- Upper half of a clamp that keeps a pull on a robot tool's lead away from the plug behind it.
- Datum: the lead's axis.
- The lead has a soft polyurethane jacket, 5 mm in diameter, over eight thin cores. It must be gripped firmly and not be cut, though the robot's motion tugs at it constantly.
- The lower half ends level with the axis and has a round trough 2.15 mm deep.
- Two M3 × 20 button-head screws come from above, 5.5 mm either side of the axis. They run through the lower half into threads that begin 8.7 mm below the axis; 5 to 6 mm of thread should be engaged.
- Along the lead there are 8 mm of room.
- 1,000 a year.

Closed metal to metal, the clamp should squeeze the jacket by a set amount and not by feel. The seat is an arc of 5.6 mm diameter and only 2.15 mm deep. With the same depth below, 4.3 mm remain for the 5 mm lead, so it is flattened by 0.7 mm however hard the screws are turned. The arc is wider than the lead and gives the jacket room to spread.

The block is 18 mm wide and 5.5 mm high. That height leaves 3.35 mm of metal over the lead and puts 5.8 mm of each screw into its thread. It is 6 mm long, so the 3.4 mm screw holes keep 1.3 mm on either side.

The profile is constant along the lead, so it can be laser-cut from 6 mm aluminium plate and needs only two cross holes. All corners of the profile have 0.5 mm radii, and tumbling takes the edge off the cut faces, where the lead bends.

CAD program (FreeCAD, mm):

```python
"""Saddle cap, drawn upside down: the lead's axis is Z, and the cap's top faces -Y."""

import FreeCAD as App
import Part
from FreeCAD import Vector

CLEARANCE = {2: 2.4, 2.5: 2.9, 3: 3.4, 4: 4.5}
LEAD_D = 5
SADDLE_W = 18
SADDLE_T = 6
SADDLE_CAP_H = 5.5
SADDLE_R = 0.5
SADDLE_SCREW_X = 5.5
SADDLE_SEAT_D, SADDLE_SQUEEZE = 5.6, 0.7  # shut, the two seats flatten the jacket by so much


def saddle_half(height):
    """One half of the lead's clamp, below the lead's axis."""
    block = Part.makeBox(SADDLE_W, height, SADDLE_T, Vector(-SADDLE_W / 2, -height, 0))
    seat_y = (SADDLE_SEAT_D - LEAD_D + SADDLE_SQUEEZE) / 2
    seat = Part.makeCylinder(SADDLE_SEAT_D / 2, SADDLE_T + 2, Vector(0, seat_y, -1))
    block = block.cut(seat)
    upright = [e for e in block.Edges if e.BoundBox.ZLength > SADDLE_T / 2]
    return block.makeFillet(SADDLE_R, upright)


height = SADDLE_CAP_H

half = saddle_half(height)
for x in (-SADDLE_SCREW_X, SADDLE_SCREW_X):
    hole = Part.makeCylinder(CLEARANCE[3] / 2, height + 2, Vector(x, 1, SADDLE_T / 2), Vector(0, -1, 0))
    half = half.cut(hole)

result = half
Part.show(result)
```
